A slab lifter stores vacuum in a square tube that lies across its frame. The left end plate shuts the tube and also hangs it, with everything mounted on it, from the frame's left leg.

Datum: the tube's centre.
- Tube: 150 mm square outside, 4 mm wall; the joint must be airtight at 70 kPa of vacuum.
- Leg: its outer face lies in the plane of the tube's end. It has 11 mm holes 163 back/101 down and 240 back/75 down, and 10 mm holes 163 back/75 down and 240 back/101 down.
- A G1/4 fitting with 7 mm of thread enters the upper front quarter.
- Load on this side: 19 kg about 210 mm in front of the leg's holes, and 630 N at a handle 560 mm in front of them.
- 150 a year.

The leg's face and the tube's end share one plane, so a single flat plate can both shut the tube and reach back to the leg. It is laser cut from S235, which welds tight without trouble.

Over the tube the plate is 160 mm square, leaving a 5 mm rim for the weld. From there it runs down and back to a tail with the leg's hole pattern.

The moment at the leg is about 19 × 9.81 × 0.21 + 630 × 0.56 = 392 N m. Two 10 mm spring pins, 81 mm apart, take it with 4.8 kN each and leave no play, while two M10 bolts in 11 mm holes clamp the joint.

Vacuum alone would need far less than 8 mm: it bends the plate to under 10 N/mm². The thickness gives the G1/4 fitting its full 7 mm of thread without a welded-on socket. The corners are rounded to 8 mm.

The model, in build123d:

```python
"""Left reserve end."""

from build123d import *

CLEAR = {3: 3.4, 4: 4.5, 5: 5.5, 6: 6.6, 8: 9, 10: 11}
G14 = 13.16
LEG_BOLTS, LEG_PINS, LEG_PIN_D = [(-67, 204), (10, 230)], [(-67, 230), (10, 204)], 10  # the spring pins leave the reserve no play on the legs
RESERVE_W = 150
RESERVE_Y = -230
RESERVE_Z = 305
END_T, END_RIM, END_R, END_TAIL = 8, 5, 8, (-90, 27, 185, 247)
SENSE_PORT = (-285, 335)


def from_reserve(y, z):
    return y - RESERVE_Y, z - RESERVE_Z


port = SENSE_PORT

rim, (heel, back, low, high) = RESERVE_W / 2 + END_RIM, END_TAIL
with BuildPart() as end:
    with BuildSketch() as outline:
        Polygon((-rim, -rim), (rim, -rim), from_reserve(heel, low), from_reserve(back, low), from_reserve(back, high), (rim, rim), (-rim, rim), align=None)
        fillet(outline.vertices(), END_R)
        with Locations(*[from_reserve(*p) for p in LEG_BOLTS]):
            Circle(CLEAR[10] / 2, mode=Mode.SUBTRACT)
    extrude(amount=END_T)
    with Locations(from_reserve(*port)):
        Hole(G14 / 2)
    with Locations(*[from_reserve(*p) for p in LEG_PINS]):
        Hole(LEG_PIN_D / 2)

result = end.part
```
